If the end stops of a powered knee ever failed, the ball nut could run off its screw and lose its balls. This part, on the screw's tip, prevents that.

- Screw: 10 mm outside, with an M4 thread, 10 deep, in its end.
- Nut: its end face has a wiper recess 14 mm across. It lies 1 mm inside a block with an 18 mm bore, and the part must be able to reach it.
- In normal use the nut stays at least 6 mm away, so there is no load.
- A fixed plate stands 10.5 mm from the screw's axis.
- It turns with the screw at up to 10,500 rpm, close to the prosthetic foot's heel, in sweat and dust.
- Two a year.

The diameter has to lie between two limits: over 14 mm, or it would sink into the wiper's recess, and under 18 mm, or it would catch on the block before it reached the nut. I take 16 mm, which also clears the fixed plate by 2.5 mm.

It is turned in one chucking, so outside and hole run true at 10,500 rpm. Stainless 303 cuts easily and needs no plating where sweat reaches it; it is passivated.

At 3 mm thick it takes the whole countersink for an M4 screw, 2.2 mm deep, so the head lies flush and adds no length at the heel. An M4 × 10 then has 7 mm in the screw's tip. It goes in with medium-strength threadlocker on degreased threads: the ball screw is right-handed, so a nut that runs against the disc drags it the way that undoes the M4. Both rims have 0.5 mm chamfers, which leave a flat 15 mm across to meet the nut.

The model, in build123d:

```python
"""Stop disc."""

from build123d import *

LEAD_IN = 0.5
CLEAR = {2.5: 2.9, 3: 3.4, 4: 4.5, 5: 5.5, 6: 6.6}
SUNK = 2.24  # a countersunk head, in thread diameters
STOP_D = 16
STOP_T = 3
HIGH = (Align.CENTER, Align.CENTER, Align.MAX)


def lead_in(d, size=LEAD_IN):
    Cone(d / 2, d / 2 + size, size, align=HIGH, mode=Mode.SUBTRACT)


def bore(d, depth):
    Cylinder(d / 2, depth, align=HIGH, mode=Mode.SUBTRACT)


def countersunk(m, depth):
    bore(CLEAR[m], depth)
    lead_in(CLEAR[m], (SUNK * m - CLEAR[m]) / 2)


with BuildPart() as disc:
    Cylinder(STOP_D / 2, STOP_T, align=HIGH)
    chamfer(disc.edges().filter_by(GeomType.CIRCLE), LEAD_IN)
    countersunk(4, STOP_T)

result = disc.part
```
